This part carries the rearmost of three live bars in a 480 V panelboard and keeps it from the earthed pan behind.

Millimetres; x from the bars' centreline, z from the pan.
- Bar: 64 wide, 6 thick, rear face at z 22, with seven 23 holes at 114.3. Its long edges are rounded to 2. It ends 394 below the middle bolt; above, it runs on to 478, and from 405 a round insulator of 96 diameter lies behind it.
- Pan: a slot 84 wide, from 391 to 407 below the middle bolt, lies under the bar's lower end. From 431 to 475 above that bolt an earthed steel bracket, 50 wide, stands on the pan behind the round insulator and reaches z 11.5.
- Bolts run through the holes in insulating tubes of 12 diameter.
- The next insulator starts at z 28, with sockets 22.4 wide and 6 deep round the bolts. The two must locate each other and the bar.
- Branch breakers, 21 a side at 38.1, grip the bar's edges and need 15 free. Their shrouds key into gaps 7 wide, midway between poles, at x 37 to 51 and z 10 to 13.
- Bar to pan: at least 25.4 through air, 50.8 over open surfaces.
- Short circuit: 25 N per mm of length pushes the bar back.
- Length available: 802.
- 2,000 a year.

The bar needs firm support in the middle and free edges. Two ribs 4 mm wide, 14 mm either side of the centreline, carry it and leave 16 mm free at each edge. Even if the ribs take the whole fault load, they see 25 / (2 x 3.4) = 3.7 MPa.

A web 104 mm wide spreads under the bar, with skirts down to the pan. At the sides the surface path from the bar runs 12 mm down a rib, 36 mm across and 10 mm down the skirt: 58 mm, where 50.8 is asked. Through air, round the web's edge, it is 33 mm. Round the web's lower end it is 13 + 12.8 = 25.8 mm, thanks to the slot in the pan.

Past the web's upper end, 399 mm above the middle bolt, the bar runs on over bare pan, 22 mm away where 25.4 is asked. Within 802 mm of length the insulator can't cover that stretch, so I ask the pan's designer for a second slot there, 92 mm wide, from 391 to 430 mm above the middle bolt. That leaves 12 + 4 + 10 = 26 mm round the web's end to the slot's lower edge, 26.8 mm from the bar's edge to the slot's sides, and 7 + 19.2 = 26.2 mm past the round insulator's rim to its upper edge. The earthed bracket just beyond it is too near as well: 5.7 mm down past the round insulator's rim and 17.3 mm on to the bracket's corner make 23 mm. I ask its designer to shorten it from 44 to 36 mm, about the same middle, which gives 5.7 + 20.7 = 26.4 mm. The need is met only with both changes. The insulator is drawn to suit them: its skirts stand 2 mm outside the new slot, and its ribs end 7 mm short of it.

At each bolt a 22 mm spigot passes through the bar and 5.6 mm into the next insulator's socket. It stops 0.4 mm short of the bottom, so the clamping force stays on the bar. Pads 3 mm high form the gaps for the shrouds.

I compression mould it in glass-filled polyester, which stays stiff under lasting pressure beside warm copper. Ribs and bosses taper both ways from the web, so a two-part mould releases them.

The model, in FreeCAD:

```python
"""Rear insulator."""

import math

import FreeCAD as App
import Part
from FreeCAD import Vector

DRAFT = 1
POLE, POLES = 38.1, 21  # the plug-on breakers' pitch, and spaces a side
BUS_Z = 810
BAR_T = 6
BAR_BACK = 22
STACK_L = 798
RIB_L = 768
RIB_X = 14
RIB_W = 4
FIN_T = 4
REAR_W, REAR_WEB, KEY_X, KEY_PAD, KEY_H = 104, 10, 44, (14, POLE - 7), 3
BOSS, SPIGOT, NEST, SLEEVE, PLAY = 30, 22, 6, 12, 0.4
BOLTS = 7
BOLT_PITCH = 3 * POLE
BOLT_ZS = [BUS_Z + (k - BOLTS // 2) * BOLT_PITCH for k in range(BOLTS)]


def block(width, length, height, centre):
    """A drafted block on the centre of its wide face, upwards or, with a negative height, downwards."""
    h = abs(height)
    inset = h * math.tan(math.radians(DRAFT))
    x, y = width / 2, length / 2
    wedge = Part.makeWedge(-x, 0, -y, -y + inset, -x + inset,
                           x, h, y, y - inset, x - inset)
    wedge.rotate(Vector(0, 0, 0), Vector(1, 0, 0), 90 if height > 0 else -90)
    wedge.translate(centre)
    return wedge


def bolt_spots(d, z, height, taper=DRAFT):
    """A drafted round at each bolt, upwards or, with a negative height, downwards."""
    h = abs(height)
    r = d / 2
    return [Part.makeCone(r, r - h * math.tan(math.radians(taper)), h,
                          Vector(0, bolt_z - BUS_Z, z), Vector(0, 0, height))
            for bolt_z in BOLT_ZS]


def ribbed(low, web, high):
    """Two ribs and a boss at each bolt, drafted both ways from the web. A spigot passes through the bar into the next socket."""
    ribs = []
    for end in (low, high):
        for x in (-RIB_X, RIB_X):
            ribs.append(block(RIB_W, RIB_L, end - web, Vector(x, 0, web)))
        ribs += bolt_spots(BOSS, web, end - web)
    ribs += bolt_spots(SPIGOT, high, BAR_T + NEST - PLAY)
    sleeves = bolt_spots(SLEEVE + 1, low, high - low + BAR_T + NEST, DRAFT / 2)
    return ribs[0].multiFuse(ribs[1:]).cut(sleeves).removeSplitter()


def web_plate(width, top):
    web = block(width, STACK_L, FIN_T, Vector(0, 0, top - FIN_T))
    holes = [Part.makeCylinder((BOSS - 2) / 2, FIN_T, Vector(0, z - BUS_Z, top - FIN_T))
             for z in BOLT_ZS]
    return web.cut(holes)


parts = [ribbed(0, REAR_WEB - FIN_T, BAR_BACK)]
for side in (-1, 1):
    x = side * (REAR_W - RIB_W) / 2
    parts.append(block(RIB_W, STACK_L, FIN_T - REAR_WEB, Vector(x, 0, REAR_WEB - FIN_T)))
    for k in range(POLES):  # the breakers' shrouds key between these pads
        y = (k - (POLES - 1) / 2) * POLE
        parts.append(block(*KEY_PAD, KEY_H, Vector(side * KEY_X, y, REAR_WEB)))

result = web_plate(REAR_W, REAR_WEB).multiFuse(parts).removeSplitter()
Part.show(result)
```
